Two round vents of 101.6 mm, in a 3 mm steel lid, let warm air out above a spinning weight; each needs a cover that stops fingers and 8 mm ceramic media. The cover goes on the lid's underside. From the vent's centre there is room for a radius of 82 mm, and the nearest turning bolt is 32 mm below the lid. At least 3,000 mm² must stay open in each vent. The lid shakes at about 20 Hz and gets splashed. With two to a machine, 80 are needed a year.

Woven mesh would need a frame and would fray under constant shaking, so I perforate a sheet. The laser cuts holes and outline together, with no punch to pay for.

The holes are 6 mm squares at 8 mm pitch. An 8 mm stone can't pass and a fingertip can't reach the bolts, and the 2 mm bars are still wider than the 1.21 mm sheet is thick. There are 120 holes over the vent, or about 4,300 mm² open against the 3,000 asked.

The disc is 127 mm across, which leaves a plain rim of at least 11 mm outside the holes. The rim lies flat against the lid and takes the spot welds, so there are no screws to shake loose over the weight. Mild steel S235 welds to the lid without trouble, and both are painted.

The part in build123d (millimetres):

```python
"""Vent screen."""

import math
from build123d import *

GAUGE_18 = 1.21
VENT_D = 101.6
SCREEN_D, SCREEN_T, MESH_PITCH, MESH_HOLE = 127, GAUGE_18, 8, 6

rows = [(k + 0.5) * MESH_PITCH for k in range(-7, 7)]
with BuildPart() as screen:
    with BuildSketch():
        Circle(SCREEN_D / 2)
        with Locations(*[(x, y) for x in rows for y in rows if math.hypot(x, y) < VENT_D / 2]):
            Rectangle(MESH_HOLE, MESH_HOLE, mode=Mode.SUBTRACT)
    extrude(amount=SCREEN_T)

result = screen.part
```
